- Lower half of a greased gearbox that turns a cleaning disc. Two per robot, 100,000 a year.
- Datum: output axis, z from the glass.
- Output shaft: flanged bush 12 x 8 mm, flange 16 x 2, top at z 30.5. Wheel 43.4 mm across, z 32.2 to 39.6.
- Intermediate gear: 4 mm pin at (17.36, 20.68), foot at z 28.4; pinion 14.6 mm across, z 32.5 to 40.5; wheel 36.8 mm across, z 40.5 to 46.5.
- Worm: along x at y 40.68, z 43.5. Two bearings 7 x 3 mm, 20 mm apart, centred on x 17.36. Thrust either way: 18 N, 34 jammed.
- Motor: face at x -5.5, on the worm's line; boss 10 x 2, two M2.5 at 16 mm pitch.
- Chassis: floor at z 27 with a 20.2 mm hole; 1.4 mm of squeezed foam above it. Screw bosses, tops at z 38.5, at (-23.5, -20), (26.5, -16.5), (23, 52.5).
- Lid joint: z 40.5. The lid holds the upper ends of output shaft and pin, and closes the worm's bearing seats from above. Four 2.9 mm screws at (-24.5, 11.5), (-9, -25.5), (26.3, -4.8), (14.5, 51.3); peg 2.5 x 2.8 mm at (8, -25.7).

Three axes and a motor must stay in line under load, so one stiff piece locates them all. Moulded PA6-GF30 does that with 2 mm walls.

The bearings lie in open half seats, both shaped by the same core, so they line up without machining. A 1.3 mm stop stands behind each outer ring and takes the thrust; total end float is 0.2 mm. The motor's wall rises past the joint to z 50.5. Its boss hole and screw holes run sideways, and need the tool's only slide.

Bush and pin are pressed into seats 1% under size. The bush's housing has a 20 mm neck, which drops into the chassis's hole and centres the gearbox, and with it the disc, in the chassis. Three 2 mm ears at the joint rest on the bosses.

The gear room leaves 0.9 mm round the output wheel, less a little draft. The half seats rise past the joint and are cut back to clear the intermediate wheel by about 0.6 mm.

CAD program (CadQuery, mm):

```python
"""Gear case."""

import math
import cadquery as cq

WALL = 2  # moulded wall
ROOT = 0.8
RIB_ROOT = 0.6
DRAFT = 0.7
LEAST_DRAFT = 0.55
BOSS, PILOT, CLEAR = 6, 2.3, 3.2  # boss, pilot and clearance hole for 2.9 thread-forming screws
PILOT_DEPTH = 9
BASE_Z = 25
FLOOR_Z = BASE_Z + WALL
GASKET = 2
GASKET_SQUEEZE = 0.6
MOTOR_385 = dict(d=27.7, body=37.8, cap=5.5, tabs=5, shaft=2.3, shaft_l=5.5, boss=10, boss_h=2, pitch=16, thread=2.5)  # ordered with a short shaft with two flats
MODULE = 1
PINION_TEETH = 12
WHEEL_TEETH = 42
WORM_MODULE, WORM_WHEEL_TEETH, WORM_PITCH_D = 0.8, 44, 4.8  # the module is the hob's, square to the thread
WORM_WHEEL_R = WORM_MODULE * WORM_WHEEL_TEETH / 2  # to the worm's pitch line
CLUSTER_ANGLE = 50
CENTRES = MODULE * (PINION_TEETH + WHEEL_TEETH) / 2
CLUSTER = (CENTRES * math.cos(math.radians(CLUSTER_ANGLE)), CENTRES * math.sin(math.radians(CLUSTER_ANGLE)))
WORM_Y, WORM_Z = CLUSTER[1] + WORM_WHEEL_R + WORM_PITCH_D / 2, 43.5
MOTOR_X = -5.5  # the motor's face
BEARING = dict(bore=3, d=7, width=3, inner=4.3)  # 683, one at each end of the worm
WORM_SPAN = 20
SADDLE_W, SADDLE_L, STOP_T, STOP_BORE, WORM_FLOAT = 10, 2, 1.3, 5.8, 0.2  # seats of the bearings, and the stops behind their outer rings
STOP_X = WORM_SPAN / 2 + BEARING["width"] + WORM_FLOAT / 2  # each stop from the middle of the worm
CASE_Z, CASE_FLOOR, SPLIT_Z, HOOD_Z = FLOOR_Z + GASKET - GASKET_SQUEEZE, 30.5, 40.5, 50.5
WHEEL_ROOM_R, CLUSTER_ROOM_R = 22.6, WORM_WHEEL_R + 1.6
WORM_ROOM_X, WORM_ROOM_Y, HEAD_ROOM_Y = CLUSTER[0] + STOP_X + STOP_T + 0.5, WORM_Y + SADDLE_W / 2 + 0.5, WORM_Y + 11.3
MOTOR_WALL_Y = WORM_Y - 13
NECK_D, NECK_Z = 20, BASE_Z + 0.8  # the case's pilot in the chassis
LID_SCREWS = [(-24.5, 11.5), (-9, -25.5), (26.3, -4.8), (14.5, 51.3)]
CASE_EARS = [((-23.5, -20), 40), ((26.5, -16.5), 148), ((23, 52.5), 270)]  # screw, and the way to the case's wall
PEG, PEG_D = (8, -25.7), 2.5
GEAR_Z = 32.5
PIN_D = 4
PIN_Z = 28.4
MAIN_BUSH = dict(bore=8, d=12, length=8, flange=16, t=2)
TIGHT = 0.99  # a seat's share of the bush or pin pressed into it; a shoulder stops the bush's flange, and a blind end the pin


def tan(degrees):
    return math.tan(math.radians(degrees))


def post(d, z0, z1, draft=DRAFT):
    """A round boss or cored hole, d across at z0 and narrowing toward z1."""
    height = abs(z1 - z0)
    radii = (d / 2, d / 2 - height * tan(draft))
    low, high = radii if z1 > z0 else radii[::-1]
    return cq.Workplane(obj=cq.Solid.makeCone(low, high, height, cq.Vector(0, 0, min(z0, z1))))


def pin(d, z0, z1):
    """A parallel pin or hole."""
    return cq.Workplane("XY", origin=(0, 0, min(z0, z1))).circle(d / 2).extrude(abs(z1 - z0))


def pilot(z0, z1):
    """A cored hole for a thread-forming screw, from its mouth at z0."""
    return post(PILOT + 0.1, z0, z1, LEAST_DRAFT)


def slab(x0, x1, y0, y1, z0, z1, draft=DRAFT):
    """A block or pocket with these sides at z0, narrowing toward z1."""
    e = abs(z1 - z0) * tan(draft)
    rims = [
        cq.Wire.makePolygon([(x0 + k, y0 + k, z), (x1 - k, y0 + k, z), (x1 - k, y1 - k, z), (x0 + k, y1 - k, z)], close=True)
        for k, z in ((0, z0), (e, z1))
    ]
    return cq.Workplane(obj=cq.Solid.makeLoft(rims, True))


def lead_in(d, z, way, size=0.4):
    """A 45 degree chamfer at the mouth of a hole that runs from z, up (1) or down (-1)."""
    return post(d + 2 * size, z, z + way * (size + 0.1), 45)


def floor_of(piece, z):
    """The largest flat face at height z."""
    level = [f for f in piece.faces("|Z").vals() if abs(f.Center().z - z) < 1e-4]
    return max(level, key=lambda f: f.Area())


def inner_edges(face):
    return [e for w in face.innerWires() for e in w.Edges()]


def worm_rooms(grow, z0, z1):
    """The rooms for worm wheel, worm and motor screws, or with grow their walls, from z0 down to z1."""
    start, near = MOTOR_X + WALL - 1.2 * grow, CLUSTER[1] - 1 - grow
    far_x, far_y, r = WORM_ROOM_X + grow, WORM_ROOM_Y + grow, 1.2 + grow

    def rim(k, z):
        """The worm room's plan at height z, k inside its mouth."""
        return (
            cq.Workplane("XY", origin=(0, 0, z))
            .moveTo(start + k, near + k)
            .lineTo(far_x - k, near + k)
            .lineTo(far_x - k, far_y - r)
            .tangentArcPoint((far_x - r, far_y - k), relative=False)
            .lineTo(start + k, far_y - k)
            .close()
            .val()
        )

    worm_room = cq.Solid.makeLoft([rim(0, z0), rim(abs(z1 - z0) * tan(DRAFT), z1)])
    return [
        post(2 * (CLUSTER_ROOM_R + grow), z0, z1).translate((*CLUSTER, 0)),
        cq.Workplane(obj=worm_room),
        slab(start, MOTOR_X + 5 + grow, WORM_Y, HEAD_ROOM_Y + grow, z0, z1),
    ]


def motor_holes():
    pitch_r = MOTOR_385["pitch"] / 2
    return (
        cq.Workplane("YZ", origin=(MOTOR_X, WORM_Y, WORM_Z))
        .circle((MOTOR_385["boss"] + 0.1) / 2)
        .pushPoints([(pitch_r, 0), (-pitch_r, 0)])
        .circle(2.8 / 2)
        .extrude(WALL + 0.2)
    )


def saddles(z0, z1):
    """Half seats for the worm's two bearings, from z0 to the worm's axis at z1; a stop stands behind each outer ring."""
    half = SADDLE_W / 2
    seat = slab(STOP_X - SADDLE_L, STOP_X + STOP_T, -half, half, z0, z1, LEAST_DRAFT)
    seats = seat.union(seat.rotate((0, 0, 0), (0, 0, 1), 180)).translate((CLUSTER[0], WORM_Y, 0))
    for d, reach in ((BEARING["d"], STOP_X), (STOP_BORE, WORM_SPAN)):
        seats = seats.cut(
            cq.Workplane("YZ", origin=(CLUSTER[0] - reach, WORM_Y, WORM_Z)).circle(d / 2).extrude(2 * reach)
        )
    return seats.cut(post(2 * CLUSTER_ROOM_R - 0.4, z1, z0, LEAST_DRAFT).translate((*CLUSTER, 0)))


def saddle_core(z0, z1):
    """Cores the outer saddle out from outside, where it joins the end wall."""
    return slab(-1, 1, -3.4, 4.4, z0, z1).translate((CLUSTER[0] + STOP_X + 1.1, WORM_Y, 0))


bush_z = CASE_FLOOR - MAIN_BUSH["length"]
case = post(2 * (WHEEL_ROOM_R + WALL), SPLIT_Z, CASE_Z)
for wall in worm_rooms(WALL, SPLIT_Z, CASE_Z):
    case = case.union(wall)
for x, y in LID_SCREWS:
    case = case.union(post(BOSS + 0.2, SPLIT_Z, CASE_FLOOR - 0.5).translate((x, y, 0)))
    case = case.cut(pilot(SPLIT_Z, SPLIT_Z - PILOT_DEPTH).translate((x, y, 0)))
# ties the boss by the worm to the wall
case = case.union(slab(-1.2, 1.2, -4, -2, SPLIT_Z, CASE_FLOOR).translate((*LID_SCREWS[-1], 0)))
case = case.union(post(BOSS - 0.5, SPLIT_Z, SPLIT_Z - 5).translate((*PEG, 0)))
case = case.cut(pin(PEG_D + 0.2, SPLIT_Z, SPLIT_Z - 3.5).translate((*PEG, 0)))
ear = (
    cq.Workplane("XY")
    .moveTo(0, -4)
    .lineTo(8.5, -4)
    .lineTo(8.5, 4)
    .lineTo(0, 4)
    .threePointArc((-4, 0), (0, -4))
    .close()
    .moveTo(0, 0)
    .circle(CLEAR / 2)
    .extrude(-WALL)
)
for at, way in CASE_EARS:
    case = case.union(ear.rotate((0, 0, 0), (0, 0, 1), way).translate((*at, SPLIT_Z)))
case = case.cut(post(2 * WHEEL_ROOM_R, SPLIT_Z, CASE_FLOOR))
for room in worm_rooms(0, SPLIT_Z, CASE_FLOOR):
    case = case.cut(room)

# motor wall, for a 385 motor
case = case.union(slab(MOTOR_X - 0.4, MOTOR_X + WALL, MOTOR_WALL_Y, HEAD_ROOM_Y + WALL, SPLIT_Z, HOOD_Z, LEAST_DRAFT))
case = case.cut(slab(MOTOR_X - 1, MOTOR_X, WHEEL_ROOM_R + WALL + 0.3, 60, CASE_Z, HOOD_Z, 0))
case = case.cut(motor_holes())

case = case.union(saddles(CASE_FLOOR, WORM_Z))
# they are joined to the walls
case = case.union(
    slab(CLUSTER[0] + STOP_X + 0.5, WORM_ROOM_X + 0.5, WORM_Y - SADDLE_W / 2, WORM_ROOM_Y + 0.4, CASE_FLOOR, SPLIT_Z, LEAST_DRAFT)
)
rib = slab(-(SADDLE_L + STOP_T) / 2, (SADDLE_L + STOP_T) / 2, -1.2, 0.4, CASE_FLOOR, SPLIT_Z, LEAST_DRAFT)
rib_x = (2 * STOP_X + STOP_T - SADDLE_L) / 2
case = case.union(
    cq.Workplane("XY")
    .pushPoints([(CLUSTER[0] - rib_x, WORM_ROOM_Y), (CLUSTER[0] + rib_x, WORM_ROOM_Y)])
    .eachpoint(lambda loc: rib.val().moved(loc))
)

case = case.union(pin(NECK_D, CASE_Z, NECK_Z)).union(post(MAIN_BUSH["flange"], NECK_Z, bush_z))
case = case.newObject(inner_edges(floor_of(case, NECK_Z))).fillet(ROOT)
case = case.union(pin(2 * PIN_D, PIN_Z - 1, GEAR_Z - 0.2).translate((*CLUSTER, 0)))
case = case.newObject(floor_of(case, CASE_FLOOR).Edges()).fillet(ROOT)
case = case.newObject(inner_edges(floor_of(case, CASE_Z))).fillet(RIB_ROOT)
case = case.cut(saddle_core(CASE_Z, SPLIT_Z - 2.2))
case = case.cut(pin(MAIN_BUSH["flange"] + 0.4, CASE_FLOOR, CASE_FLOOR - MAIN_BUSH["t"]))
case = case.cut(pin(TIGHT * MAIN_BUSH["d"], bush_z, CASE_FLOOR))
case = case.cut(lead_in(MAIN_BUSH["d"], CASE_FLOOR - MAIN_BUSH["t"], -1))
case = case.cut(pin(TIGHT * PIN_D, PIN_Z, GEAR_Z).translate((*CLUSTER, 0)))

result = case
```
